- Stiffens the upper edge of a sloping flap that holds wet mortar against a wall. 300 a year.
- The flap is a 1 mm stainless sheet, 912 mm wide, with a folded rim at each end. The flat between the rims' bends is 908 mm.
- Two gas struts hold the flap up at 335 mm to either side of its middle. Their eyes lie 50 mm below the upper edge, and slots for them begin 37 mm below it. Stay above these.
- The rims stand 16 mm above the sheet. Don't rise higher, because the ceiling presses the flap down flat.
- Load: up to 400 N spread along the edge.
- It should also keep mortar from slopping over the edge.

The edge is a beam on two supports 670 mm apart, with short overhangs. Spread over it, 400 N bends the middle with about 22 N·m. The 1 mm sheet can't carry that alone.

I lay a box section of 30 × 15 × 1 mm flat along the edge. Its modulus of about 425 mm³ gives 52 MPa, and it sags less than 2 mm. It is stainless 304, like the flap it is welded to, so wet mortar doesn't rust it or the seam.

At 15 mm high it stays under the rims and makes a kerb that holds the mortar back. At 30 mm wide it ends 7 mm short of the struts' slots. The length is 906 mm, which leaves 1 mm at each end to the rims' bends.

Sawing to length is the only cut it needs. It is polished with the flap.

The model, in build123d:

```python
"""Flap stiffener."""

from build123d import *

TROWEL_HALF = 457
FLAP_HALF = TROWEL_HALF - 1
STIFFENER, STIFFENER_WALL, STIFFENER_HALF = (30, 15), 1, FLAP_HALF - 3


def box_tube(plane, size, wall, r, length):
    with BuildSketch(plane) as section:
        RectangleRounded(*size, r)
        RectangleRounded(size[0] - 2 * wall, size[1] - 2 * wall, r - wall, mode=Mode.SUBTRACT)
    extrude(section.sketch, length)


with BuildPart() as part:
    box_tube(Plane.YZ.offset(-STIFFENER_HALF), STIFFENER, STIFFENER_WALL, 2 * STIFFENER_WALL, 2 * STIFFENER_HALF)

result = part.part
```
